- Seals the lid of a crawler's electronics bay against dust and dripping water, either way up.
- Datum: the bay's centre, x along the vehicle.
- Bay opening: 163 x 152, corner radius 8.5. On one long side a notch of radius 9 about (-54, 70) widens it to y = 79.
- Round it runs a step, 168 x 164 outside, corner radius 8.5, its floor 2 below the lid.
- The lid is a flat 2 mm sheet that closes metal to metal. Its six M3 screws are at x = -86.5 and 87, y = -72, 0 and 72, outside the step.
- The lid comes off for every battery or board service, and the seal should stay behind.
- 50 a year.

A thin lid with screws along two edges only can't press hard, so the seal must be soft. Foam 3 mm thick in the 2 mm step is squeezed by a third. It is self-adhesive and stays on the body when the lid comes off.

It is a closed frame cut from sheet, with no joints, and passes inside all six screws, so no screw hole leads into the bay. The band is 3 mm wide and lies 0.2 mm inside the step's outer wall.

On the long sides this puts it beyond the notch, whose edge it laps by only 0.2 mm. At the two ends the step is just 2.5 mm wide, and the foam overhangs the bay by 0.7 mm. The remaining 2.3 mm still carries it.

The part in build123d (millimetres):

```python
"""Deck gasket. Here the bay's centre lies at x = -48.5, and the step's floor at z = 0."""

from build123d import *

BODY_REAR = -141
BODY_FRONT = 43
REAR_WALL = 11
FRONT_WALL = 10
BAY_CORNER = 8.5
BAY_REAR = BODY_REAR + REAR_WALL
BAY_FRONT = BODY_FRONT - FRONT_WALL
DECK_GASKET_T, DECK_GASKET_B = 3, 3  # foam, squeezed by a third
SEAT_END = 2.5
SEAT_HALF_W = 82
GASKET_PLAY = 0.2


def panel(x0, x1, half_w, corner):
    with BuildSketch() as outline:
        with Locations(((x0 + x1) / 2, 0)):
            RectangleRounded(x1 - x0, 2 * half_w, corner)
    return outline.sketch


def gasket_seat(inset=0):
    return panel(BAY_REAR - SEAT_END + inset, BAY_FRONT + SEAT_END - inset, SEAT_HALF_W - inset, BAY_CORNER - inset)


def deck_gasket_outline():
    return gasket_seat(GASKET_PLAY) - gasket_seat(GASKET_PLAY + DECK_GASKET_B)


with BuildPart() as gasket:
    extrude(deck_gasket_outline(), amount=DECK_GASKET_T)

result = gasket.part
```
